A delivery robot shows adverts on an upright display inside its curved front tower. This window closes the opening in front of the display.

Heights are above the floor.
- Opening in the cover: 296 wide, from 655 to 1183, lower corners R110. The cover's outer radius is 271.
- Behind the opening's sides and foot runs a seat 5.6 mm wide at radius 269.2, for a 0.1 mm glue line. The top edge at 1183 lies under the ledge of another cover.
- Display: flat, 317 wide, its face 213 from the tower's axis. It must not be touched.
- With the display off, the tower's inside must not show.
- A small camera, its nose 7.8 mm across, looks out on the centre line at 1176.
- Fingers, cleaning cloths and the occasional knock.
- 2,400 a year.

The window curves one way only, so it can start as a flat sheet. I laser-cut the outline and the camera's 8 mm hole from smoked acrylic and bend it hot over a form. That needs no mould, and the sheet keeps its polished faces. The smoked tint hides the inside when the display is dark and lets the picture through when it is lit.

The outer face gets a radius of 269.1, which leaves the glue line to the seat. The sheet is 2 mm thick. Its sides and foot reach 5 mm past the opening, so it is 306 wide across the curve, with lower corners of radius 115. Those are the bent window's sizes, seen from the front. Laid flat it is 324 wide, and the cut outline must also allow for shrinkage: cast acrylic loses up to 2% when first heated, nearly 11 mm of the height. The top edge is cut straight at 1183, where the ledge covers it. No cut edge shows. A push from outside pulls on the glue, so the bond has to be tested.

At its side edges the inner face still stands nearly 7 mm in front of the display, and 54 in the middle, so a pressing finger doesn't reach it.

The model, in CadQuery:

```python
"""Display window. Smoked acrylic, cut flat and bent hot, so its edges stand square to its face."""

import cadquery as cq

FLARE_Z = 495
TOWER_R = 271
ROOF_Z = 1386
HEAD_ROUND = 78.5
ARC_Z = ROOF_Z - HEAD_ROUND
PANE_HALF = 148
PANE_Z = 655
PANE_TOP = 1183
PANE_ROUND = 110
PANE_R, PANE_T, PANE_SEAT = TOWER_R - 1.9, 2, 5  # the pane is bonded behind the window's rim
PANE_EYE_Z, PANE_EYE_D = 1176, 8


def facing(y):
    """The upright plane at y, seen from the front: its x and y are the robot's x and z."""
    return cq.Workplane("XZ", origin=(0, y, 0))


def u_window(y, depth, grow=0, top=PANE_TOP):
    """The cover's opening, widened by grow at its sides and foot, as a block from y to the front."""
    half, foot = PANE_HALF + grow, PANE_Z - grow
    return (
        facing(y)
        .moveTo(0, (foot + top) / 2)
        .rect(2 * half, top - foot)
        .extrude(depth)
        .edges("|Y")
        .edges("<Z")
        .fillet(PANE_ROUND + grow)
    )


blank = (
    cq.Workplane("XY", origin=(0, 0, FLARE_Z))
    .circle(PANE_R)
    .extrude(ARC_Z - FLARE_Z)
    .intersect(u_window(-200, 90, PANE_SEAT))
)
eye = facing(-PANE_R).moveTo(0, PANE_EYE_Z).circle(PANE_EYE_D / 2).extrude(8, both=True)
pane = cq.Workplane(obj=blank.faces("<Y").val().thicken(-PANE_T)).cut(eye)

result = pane
```
